A toy dog's hollow tail is made of two halves that meet on the dog's centre plane; this is the right one, and 100,000 are needed a year. The tail wags freely by 12° each way in a 10.3 mm hole through the rump's 3 mm wall, whose axis lies in the centre plane and drops 15° toward the front. Taking the hole's centre on the wall's outer face as datum, with distances forward and up, the left half has 2 mm pegs, 2.8 mm long, at (-12.2, -15.5) and (-7.2, -0.5), and a 1.7 mm blind hole, 4.9 mm deep, at (-25.7, -51.5). Behind the wall, a rib on each side waits 10 to 12 mm below the axis to end the wag; its face leans 12° and lies 5.2 mm from the centre plane at the top and 5.6 mm at the bottom. The tail may reach 55 mm behind the datum and 70 mm below it, and children will pull it.

The tail has to turn in a plain hole, yet not pull out of it. Splitting it on the centre plane solves both: each half carries half of a 10 mm journal and half of a 15 mm flange, about 2.3 mm thick at the seam, which sits about 0.2 mm behind the rump wall. The torso closes round them, so no separate retainer is needed.

It is moulded in ABS and drawn square to the seam, so hollow, journal and flange need no slide. A 5 mm bore keeps the journal's wall at 2.5 mm. A finger below the flange, 3 mm wide on this half, reaches 12 mm from the axis and meets the rump's rib at 12°.

Two 2.2 mm holes, 4.5 mm deep, take the left half's pegs with depth to spare. One 2.2 mm screw closes the tail. Its head sinks into a 4.6 mm counterbore and seats 2.1 mm from the seam, which leaves about 4.4 mm of a 6.5 mm screw in the other half.

The model, in build123d:

```python
"""Right tail half. X is forward, Y up and Z to the dog's right, from the dog's own origin; the brief's datum is at TAIL_ROOT, and the seam at Z = 0."""

import math
from collections import namedtuple
from functools import cache
from build123d import *

Form = namedtuple("Form", "start rows end base side", defaults=((), 1))


def form(start, rows, end, base=(), side=1):
    return Form(start, tuple((*row, 0, 0)[:8] for row in rows), end, base, side)


SKIN_DRAFT = 1.5
DRAFT = 0.6
LAP = 1.2  # how far past the seam the engraving's inner skin runs
LINE_W, LINE_DEEP = 0.7, 0.3  # styling lines
LEAD_IN = 0.4
SMALL_CLEAR_D = 2.4
TAIL_ROOT, TAIL_LEAN = (-114.3, 101.5), 15
TAIL = form((-106, 101), [
    (-106, 109.5, -106, 93, 6, 2.3), (-117, 112, -114.5, 92, 8.5, 2.3), (-126.5, 104.5, -119.5, 87, 9, 2.3), (-132.5, 92, -119.5, 78, 9, 2.3),
    (-136.5, 74.5, -121, 65, 8.5, 2.3), (-142.5, 57, -127, 49, 6.5, 2.3), (-150.5, 49, -142.5, 40, 5, 2.3), (-158.5, 46, -156, 37.5, 5, 2.3),
    (-164.5, 47, -163.5, 41, 3.5, 2.2)], (-165, 44.5))
TAIL_ROOM = form((-108, 101), [
    (-108, 107.5, -108, 95, 4.2, 2.3), (-116.5, 109.8, -115, 94.5, 6.5, 2.3), (-124.7, 103.3, -120.5, 90, 7, 2.3), (-130.5, 91, -122, 80, 7, 2.3), (-134.5, 74, -125, 66, 6.5, 2.3),
    (-140, 56.5, -129, 51, 4.5, 2.3), (-149, 47, -143, 42, 3.2, 2.2), (-158, 44, -157, 39.5, 3, 2.1)], (-159, 42))
TAIL_SCREW, TAIL_SCREW_SEAT, TAIL_PEGS = (-140, 50), 2.1, ((-126.5, 86), (-121.5, 101))
TAIL_TIP_LINE = ((-150, 52.5), (-147, 51), (-142.5, 52), (-138, 55), (-133, 59), (-125.5, 63.5))
TAIL_GAP, TAIL_WALL, TAIL_JOURNAL_D, TAIL_BORE, TAIL_FLANGE = 0.4, 3, 10, 5, (15, 2.3)
TAIL_KEY = (12, 3)
TAIL_FRAME = Pos(*TAIL_ROOT) * Rot(0, 0, -TAIL_LEAN)


def polynomial(points, x):
    return sum(z * math.prod((x - u) / (a - u) for u, _ in points if u != a) for a, z in points)


@cache
def rung(shape, s):
    """The row at s on a cubic B-spline guided by the control rows, which closes round both tips."""
    first, last = shape.rows[0], shape.rows[-1]
    tip = lambda at, row: (*at, *at, 0, *row[5:7], 0)
    back = lambda row: (*row[2:4], *row[:2], -row[4], *row[5:])
    rows = (back(first), tip(shape.start, first), *shape.rows, tip(shape.end, last), back(last))
    k = min(int(s), len(rows) - 4)
    t = s - k
    weights = ((1 - t) ** 3, 3 * t**3 - 6 * t * t + 4, -3 * t**3 + 3 * t * t + 3 * t + 1, t**3)
    return [sum(w * v for w, v in zip(weights, column)) / 6 for column in zip(*rows[k:k + 4])]


def spot(shape, s, t):
    """The point of a form on rung s, at the angle t from one rim (0) over the crown to the other (pi)."""
    x0, y0, x1, y1, height, full, pinch, skew = rung(shape, s)
    size = (abs(math.cos(t)) ** full + abs(math.sin(t)) ** full) ** (-1 / full)
    up = math.sin(t) * size
    lean = skew * abs(up) ** (full + 0.2 if skew * math.cos(t) > 0 else 2)  # no overhang on the side that it leans to
    across = (math.cos(t) * size * (1 - pinch * up * up) + lean + 1) / 2
    x = x1 + (x0 - x1) * across
    return x, y1 + (y0 - y1) * across, polynomial(shape.base, x) + shape.side * height * up


def facing(shape, s, t, step=1e-3):
    along = [b - a for a, b in zip(spot(shape, s - step, t), spot(shape, s + step, t))]
    over = [b - a for a, b in zip(spot(shape, s, t - step), spot(shape, s, t + step))]
    normal = [along[i - 2] * over[i - 1] - along[i - 1] * over[i - 2] for i in range(3)]
    return [v / math.hypot(*normal) for v in normal]


def drafted_spot(shape, s, t, inset):
    """The same point, with draft, and so far under the surface."""
    sign = math.copysign(1, facing(shape, 2, math.pi / 2)[2] * shape.side)
    x, y, z = spot(shape, s, t)
    nx, ny, nz = (sign * v for v in facing(shape, s, t))
    sink = inset + math.tan(math.radians(SKIN_DRAFT)) * shape.side * (z - polynomial(shape.base, x))
    return Vector(x - nx * sink, y - ny * sink, z - nz * inset)


def net(shape, inset, steps=4, columns=29, skirt=0.6):
    """Points over the whole form and a straight skirt below its rim, laid so that no row shrinks to a tip."""
    last = len(shape.rows) + 1
    rows = []
    for i in range(last * steps + 1):
        near = min(i / steps, last - i / steps)
        fade = max(1 - near / 2, 0) ** 3
        place = (lambda s: s) if i / steps <= last / 2 else (lambda s: last - s)
        rows.append([])
        for j in range(columns):
            t = -skirt + (math.pi + 2 * skirt) * j / (columns - 1)
            a = near * math.cos(t) + 0.5 * fade * (1 - 2 * j / (columns - 1))
            b = near * math.sin(t) - 0.9 * fade
            s = math.hypot(a, b)
            if b >= 0:
                rows[-1].append(drafted_spot(shape, place(max(s, 0.01)), math.atan2(b, a), inset))
                continue
            on_rim = max(s - min(max(2 - s, 0), 1) * (s - abs(a)), 0.01)
            rim_at, above = (drafted_spot(shape, place(on_rim), turn if a >= 0 else math.pi - turn, inset) for turn in (0, 0.01))
            rows[-1].append(rim_at + (above - rim_at) * (b / on_rim / 0.01))
    return rows


@cache
def beyond(shape, lift=0.0, reach=100):
    """All that lies on the form's side of its seam, from so far above the seam."""
    xs, ys = [v for r in shape.rows for v in r[0:4:2]], [v for r in shape.rows for v in r[1:4:2]]
    x0, x1, y0, y1 = min(xs) - 24, max(xs) + 24, min(ys) - 24, max(ys) + 24
    level = lambda x: Vector(x, y0, polynomial(shape.base, x) + shape.side * lift)
    seam = Edge.make_spline([level(x0 + (x1 - x0) * k / 16) for k in range(17)]) if len(shape.base) > 2 else Edge.make_line(level(x0), level(x1))
    far = level((x0 + x1) / 2).Z + shape.side * reach
    corners = [level(x1), Vector(x1, y0, far), Vector(x0, y0, far), level(x0)]
    return Solid.extrude(Face(Wire([seam, *(Edge.make_line(a, b) for a, b in zip(corners, corners[1:]))])), (0, y1 - y0, 0))


@cache
def skin(shape, inset=0.0, past=0.0, swell=None):
    """The form as a solid: so far under its surface, and so far past its seam. swell: centre, reach and height of a dome on it."""
    points = net(shape, inset)
    if swell:
        centre, reach, height = swell
        rise = lambda p: height * math.exp(-sum(((v - c) / r) ** 2 for v, c, r in zip(p, centre, reach)))
        points = [[p + (q - p) * rise(p) for p, q in zip(*pair)] for pair in zip(points, net(shape, inset - 1))]
    surface = Face.make_surface_from_array_of_points(points, tol=0.01, min_deg=3, max_deg=3)
    halves = beyond(shape, -past).split(surface, keep=Keep.ALL)
    return min(halves, key=lambda solid: solid.volume)


def stripe(points, z0, z1, width=LINE_W):
    """A narrow band along an open curve, extruded along Z."""
    path = Edge.make_spline([Vector(x, y, z0) for x, y in points])
    stations = [k / (2 * len(points)) for k in range(2 * len(points) + 1)]
    left, right = ([path @ u + (path % u).cross(Vector(0, 0, way * width / 2)) for u in stations] for way in (1, -1))
    curve = Edge.make_spline if len(points) > 2 else lambda p: Edge.make_line(p[0], p[-1])
    ends = [Edge.make_line(left[k], right[k]) for k in (0, -1)]
    return Solid.extrude(Face(Wire([curve(left), ends[1], curve(right), ends[0]])), (0, 0, z1 - z0))


def peg(at, d, tip, root, draft=DRAFT):
    """A round boss or core pin along Z: d across at its tip, and wider toward its root."""
    base = Plane((*at, tip), x_dir=(1, 0, 0), z_dir=(0, 0, root - tip))
    grow = abs(root - tip) * math.tan(math.radians(draft))
    return Solid.make_cone(d / 2, d / 2 + grow, abs(root - tip), base) if draft else Solid.make_cylinder(d / 2, abs(root - tip), base)


def block(x, y, tip, root, draft=DRAFT):
    """A rib or pocket along Z over the spans x and y at its tip, and wider toward its root."""
    grow = abs(root - tip) * math.tan(math.radians(draft))
    if not draft:
        return Solid.make_box(abs(x[1] - x[0]), abs(y[1] - y[0]), abs(root - tip), Plane((min(x), min(y), min(tip, root))))
    frame = lambda z, g: Wire.make_polygon([(min(x) - g, min(y) - g, z), (max(x) + g, min(y) - g, z), (max(x) + g, max(y) + g, z), (min(x) - g, max(y) + g, z)])
    return Solid.make_loft([frame(tip, 0), frame(root, grow)], ruled=True)


def span(centre, size):
    return centre - size / 2, centre + size / 2


def turned(*profile):
    """A body of revolution about Z, from (radius, z) corners."""
    return Solid.revolve(Face(Wire.make_polygon([(r, 0, z) for r, z in profile])), 360, Axis.Z)


def engraving(shape, *bands):
    """Styling lines: what the bands hold of a thin layer under the form's surface."""
    return [solid for band in bands for solid in (band - skin(shape, LINE_DEEP, LAP)).solids()]


def tail_front(gap):
    return TAIL_FRAME * Pos(-gap, 0) * Rot(0, 0, -90) * Rot(DRAFT, 0, 0) * block((-30, 70), (0, 30), -5, 20, 0)


right = True

along, (flange_d, flange_t), (reach, half_w) = TAIL_FRAME * Rot(0, 90, 0), TAIL_FLANGE, TAIL_KEY
r, flange = TAIL_JOURNAL_D / 2, (TAIL_WALL + 0.15, TAIL_WALL + 0.15 + flange_t)
with BuildPart() as hollow:
    add(skin(TAIL_ROOM, 0, 0.5))
    add([tail_front(TAIL_GAP + TAIL_WALL), peg(TAIL_SCREW, 6.8 if right else 4.4, 0, 12), *(peg(at, 4.4, 0, 12) for at in TAIL_PEGS)], mode=Mode.SUBTRACT)
with BuildPart() as half:
    add(skin(TAIL))
    add([tail_front(TAIL_GAP), hollow.part], mode=Mode.SUBTRACT)
    disc = turned((0, flange[0]), (flange_d / 2 - LEAD_IN, flange[0]), (flange_d / 2, flange[0] + LEAD_IN), (flange_d / 2, flange[1]), (0, flange[1]))
    add((along * peg((0, 0), TAIL_JOURNAL_D, -1.2, flange[0] + 0.5, 0)) & block((-130, -100), (85, 115), 0, 10, 0))
    add((along * disc + TAIL_FRAME * block(flange, (-reach, -r), 0, half_w, 0)) & TAIL_FRAME * block((flange[0] + 0.1, flange[1] - 0.1), span(0, 3 * reach), flange_d / 2 + 0.5, 0))
    add(along * peg((0, 0), TAIL_BORE, -1.2, flange[1] + 1, 0), mode=Mode.SUBTRACT)
    add(engraving(TAIL, stripe(TAIL_TIP_LINE, -0.5, 12, 0.5)), mode=Mode.SUBTRACT)
    if right:
        add([peg(TAIL_SCREW, 4.6, TAIL_SCREW_SEAT, 12), peg(TAIL_SCREW, SMALL_CLEAR_D, -1, 4, 0), *(peg(at, 2.2, 4.5, -1) for at in TAIL_PEGS)], mode=Mode.SUBTRACT)
    else:
        add([peg(at, 2, -2.8, 0.5) for at in TAIL_PEGS])
        add(peg(TAIL_SCREW, 1.7, 4.9, -1), mode=Mode.SUBTRACT)

result = half.part
```
